One pinion is to serve on three shafts of a small clockwork, 150,000 a year. It has 12 teeth, module 0.5, 20 degree pressure angle.

Once it meets a 75-tooth steel wheel 0.76 mm thick at 21.75 mm centres, and twice a 45-tooth wheel 0.61 thick at 14.25 mm. Both wheels have their profile shifted inward by 0.4 of the module.

Each shaft has a 2.08 mm knurl to press on. Over all, the pinion must be 5.4 long. On two shafts, its last 1.8 mm carries a wheel with a 3.4 bore collar. On the third, that end holds a grit wheel against its shoulder. Measured from the collar's end face at the teeth, the mating wheels run between 1.3 and 2.4 mm away, and shafts float 0.15 either way.

The worst tooth load is 10.8 N, with the toy blocked. The fastest shaft does 1,850 rpm, lightly loaded. There is some oil.

With 12 teeth and no shift, the hob would undercut the roots. Shifting the profile outward by 0.4 of the module prevents this, and it matches the wheels' inward shift, so the centres stay at the standard distance. The tips come to 7.4 mm and the roots to 5.15 mm.

It is turned from free-cutting brass bar and then hobbed. Brass runs well on steel wheels with little oil. In the worst case the root sees about 10.8 / (0.76 × 0.5 × 0.35) = 81 MPa, with an assumed form factor of 0.35.

The teeth are 3.6 mm long. The mating wheels stay at least 0.9 mm from either end, with the float of both shafts included, so one length suits all three places.

The rest is a spigot 1.8 mm long, knurled to 3.48 mm so that it grips a 3.4 mm collar. The bore is 2.0 mm, 0.08 less than the shaft's knurl, and leaves the spigot a wall of 0.74 mm.

The part in CadQuery (millimetres):

```python
"""Pinion. Its knurled spigot carries a wheel, or keeps the spark wheel on its shoulder"""

from math import acos, cos, degrees, pi, radians, sin, tan
import cadquery as cq

MODULE, PRESSURE_ANGLE, SHIFT, BACKLASH = 0.5, 20, 0.4, 0.05
PINION_TEETH = 12
PINION_L, SPIGOT_D, SPIGOT_L = 3.6, 3.4, 1.8
SHAFT_D = 2
GRIP = 0.08  # interference of a knurl in its hole


def along(start, distance, angle):
    """The point at a distance and an angle from another."""
    return start[0] + distance * cos(radians(angle)), start[1] + distance * sin(radians(angle))


def gear_outline(teeth, shift):
    """Involute teeth, the first on +x."""
    pressure, pitch = radians(PRESSURE_ANGLE), MODULE * teeth / 2
    base, tip, root = pitch * cos(pressure), pitch + MODULE * (1 + shift), pitch - MODULE * (1.25 - shift)
    half = (MODULE * (pi / 2 + 2 * shift * tan(pressure)) - BACKLASH) / (2 * pitch) + tan(pressure) - pressure
    radii = [base + (tip - base) * (k / 4) ** 1.5 for k in range(5)]
    flank = [(r, degrees(half - tan(acos(base / r)) + acos(base / r))) for r in radii]
    foot = flank[0][1]
    outline = cq.Workplane("XY").moveTo(*along((0, 0), root, -foot))
    for k in range(teeth):
        middle = k * 360 / teeth
        rising = [along((0, 0), r, middle - angle) for r, angle in flank]
        falling = [along((0, 0), r, middle + angle) for r, angle in reversed(flank)]
        outline = (
            outline.lineTo(*rising[0])
            .spline(rising[1:], includeCurrent=True)
            .threePointArc(along((0, 0), tip, middle), falling[0])
            .spline(falling[1:], includeCurrent=True)
            .lineTo(*along((0, 0), root, middle + foot))
            .threePointArc(
                along((0, 0), root, middle + 180 / teeth),
                along((0, 0), root, middle + 360 / teeth - foot),
            )
        )
    return outline.close()


teeth = PINION_TEETH
length = PINION_L
boss_d = SPIGOT_D + GRIP
boss_l = SPIGOT_L
bore = SHAFT_D

result = (
    gear_outline(teeth, SHIFT)
    .extrude(-length)
    .faces(">Z")
    .workplane()
    .circle(boss_d / 2)
    .extrude(boss_l)
    .faces(">Z")
    .workplane()
    .hole(bore)
)
```
